Two identical rings carry a heavy actuator's tube inside its mounting collar. The tube is 399.6 mm outside. The collar is 470.4 mm in the bore and 500 mm long, and both are S355.

Measured from the collar's front face, one ring starts at 0 and the other ends at 488 mm. The space between them is closed off once both are in.

Normally they hold the tube central and take the 10.3 kN m that tries to turn it. If the rod runs onto its front stop, the tube pulls forward with 2,200 kN, shared by the two rings. The joint is permanent and stands outdoors. Four rings a year.

A permanent joint between S355 parts points to welding, so the ring is S355 plate, welded at its inner and outer edges. The bore is 399.75 mm and the outside 470.05 mm. These leave 0.15 and 0.35 mm on the diameter, enough to slide together and still hold the tube central.

I make it 38.1 mm thick. Half the stop force, 1,100 kN, spread round the tube over that thickness is 23 MPa. The weld is the tighter place: a 10 mm fillet round the tube has a 7 mm throat, which gives 125 MPa.

The outer edge needs a groove for its weld. The front ring lies flush with the collar's face, which leaves no corner for a fillet, and a square edge would leave no room for a weld that carries 1,100 kN. So one face of each ring has its outer edge bevelled 10 mm at 45 degrees, and that face looks out of the collar. Filled flush, less 3 mm for a root that may not fuse, the bevel gives a 7 mm throat and 106 MPa.

Welding the second ring shuts in the air between them, and hot air would blow through the last weld. Four 8.5 mm vents on a 435 mm circle, midway across the ring, let it out. They are plug welded afterwards to keep rain out. The same holes screw the blank to the mill's table, so both flame-cut edges can be milled in one clamping.

The model, in OpenSCAD:

```openscad
// Collar ring.

$fn = 360;

TUBE_D = 399.6;
TUBE_SEAT = TUBE_D + 0.15;
COLLAR_BORE = 470.4;
COLLAR_RING_T = 38.1;
WELD_GAP = 0.35;
WELD_BEVEL = 10;  // at 45 degrees, round the face that looks out of the collar
// vent the hollow while it is welded, and are plug welded afterwards
VENT_D = 8.5;
VENT_CIRCLE = 435;
VENT_ANGLES = [for (i = [0:3]) 90 * i];
eps = 0.01;


// Places on a bolt circle.
module on_circle(circle, angles) {
    for (a = angles)
        rotate([0, 0, a]) translate([circle / 2, 0, 0]) children();
}


module bevelled_ring(outer, inner, thickness, bevel) {
    rotate_extrude()
        polygon([
            [inner / 2, 0],
            [outer / 2 - bevel, 0],
            [outer / 2, bevel],
            [outer / 2, thickness],
            [inner / 2, thickness]
        ]);
}


difference() {
    bevelled_ring(COLLAR_BORE - WELD_GAP, TUBE_SEAT, COLLAR_RING_T, WELD_BEVEL);
    on_circle(VENT_CIRCLE, VENT_ANGLES)
        translate([0, 0, -eps])
            cylinder(d = VENT_D, h = COLLAR_RING_T + 2 * eps);
}
```
